- Ties two walls of a 1.2 mm steel box together at an upright corner, directly below a post that can press on the corner with up to 500 N.
- The walls meet at 90°. Datum: their inner corner and the underside of the box's top.
- A sensor's nut, 24 mm across flats, sits on the end wall with its centre 19.8 mm from the corner and 40.8 mm below the top.
- Cables pass through the corner; they need the space from 4.6 mm off the side wall.
- The piece must be fixed from inside, before painting.
- 2,400 a year.

The post's load wants to spread the two walls at their seam, so each wall needs a firm hold on the other close under the top. A short piece of rolled angle does this with one saw cut. Mild steel S235 spot-welds to the thin walls, and the paint then covers both.

The angle is 20 × 20 × 3 mm, and each leg has room for a spot weld clear of the root. A triangular gusset would tie the corner too, but it would block the cables; the 3 mm leg stays 1.6 mm clear of them.

It is 20 mm long. The sensor's nut reaches up to about 27 mm below the top at its corners, so an angle that starts just under the top ends clear above it.

CAD program (build123d, mm):

```python
"""Corner angle. Ties side wall and end panel together under a post.

Its heel lies on Z, in the walls' inner corner. z = 0 is its lower end, 21.8 mm below the underside of the box's top; its upper end stops 1.8 mm short of the top.
"""

from build123d import *

CORNER_ANGLE_L = 20
LEDGE = 20
LEDGE_T = 3


def outline(*corners):
    """A sketch through (x, y) or (x, y, radius)."""
    with BuildSketch() as sketch:
        Polygon(*[c[:2] for c in corners], align=None)
        for x, y, radius in (c for c in corners if len(c) == 3):
            fillet(sketch.vertices().sort_by_distance((x, y, 0))[0], radius)
    return sketch.sketch


def angle_section():
    return outline((0, 0), (LEDGE, 0), (LEDGE, LEDGE_T), (LEDGE_T, LEDGE_T), (LEDGE_T, LEDGE), (0, LEDGE))


with BuildPart() as angle:
    with BuildSketch():
        add(angle_section())
    extrude(amount=CORNER_ANGLE_L)

result = angle.part
```
